- Cools the mains semiconductors of a power supply: a bridge rectifier (21 W) and five TO-247 devices (7 W each).
- Datum, mm: x from the sink's front end along the air, y = 0 at the mounting face with the devices on the + side, z up from its foot. The foot is 2.5 above the circuit board.
- M3 device screws at z = 18: the bridge, 30 wide, at x = 16.5; the others, 16 wide, at x = 41.5, 59.5, 77.5, 95.5 and 113.5.
- Four 2 mm solder posts enter the foot by 6, at x = 15, 46.5, 78 and 109.5, y = −2.5.
- The sink is live at 340 V and needs 2.5 of air to earthed metal. An earthed screw head, 5.6 across, stands at x = 110, y = −23.5, its top 0.1 below the foot's level. The steel cover is at z = 29.7.
- Forced air flows along x. 100,000 a year.

Six devices in a row along the air suit an extrusion: one comb section in 6063-T6, sawn to 122, which just holds the row.

A 5 thick base takes the M3 threads. Nine fins, 1 thick and 14 long, stand at 3 pitch. The 2 wide gaps are seven times as deep as wide, about what the die's tongues bear. At screw height one gap widens to 4, so that drill and tap run out between fins.

The fins offer about 0.030 m². At some 50 W/m²K, usual for gaps this narrow, 56 W raises them 56 / (0.030 × 50) = 37 K above the air between them, which is still to be tested.

The height of 27 leaves 2.7 to the cover. The lowest fin is 2 shorter than the rest: at full length it would pass within 2.5 of the earthed screw head, and now it clears by about 4. Four 2 mm holes, 7 deep in the foot, take the posts with 1 to spare.

CAD program (CadQuery, mm):

```python
"""Heat sink."""

import cadquery as cq

thread = 3
sink_length = 122
sink_height = 27
sink_base, fin_reach, fin, fin_pitch, screw_gap = 5, 14, 1, 3, 4
fin_setback = 2  # the live sink's lowest fin stands back from the earthed board screw
device_xs = (16.5, *(41.5 + 18 * i for i in range(5)))
device_z = 18
post_xs, post_d, post_depth = [15 + 31.5 * i for i in range(4)], 2, 6


def sink_section():
    """Across the air: y from the devices' face, z from the foot. The fins part for the row of screws."""
    above = device_z + screw_gap // 2
    corners = [(0, sink_height), (0, 0)]
    for z in (*range(0, above - screw_gap, fin_pitch), *range(above, sink_height, fin_pitch)):
        tip = -sink_base - fin_reach + (0 if z else fin_setback)
        corners += [(-sink_base, z), (tip, z), (tip, z + fin), (-sink_base, z + fin)]
    return corners[:2] + corners[3:-1]


sink = cq.Workplane("YZ").polyline(sink_section()).close().extrude(sink_length)

# the back's corners, the fins' roots and the fins' tips
sink = sink.edges("|X and >Y").fillet(0.4)
sink = sink.edges("|X").filter(lambda e: abs(e.Center().y + sink_base) < 0.01).fillet(0.9)
sink = (
    sink.edges("|X")
    .filter(lambda e: e.Center().y < -sink_base - fin_reach + fin_setback + 0.01)
    .fillet(0.45)
)

device_holes = (
    cq.Workplane("XZ")
    .pushPoints([(x, device_z) for x in device_xs])
    .circle(thread / 2)
    .extrude(sink_base + 1)
)
post_holes = (
    cq.Workplane("XY")
    .pushPoints([(x, -sink_base / 2) for x in post_xs])
    .circle(post_d / 2)
    .extrude(post_depth + 1)
)

result = sink.cut(device_holes).cut(post_holes)
```
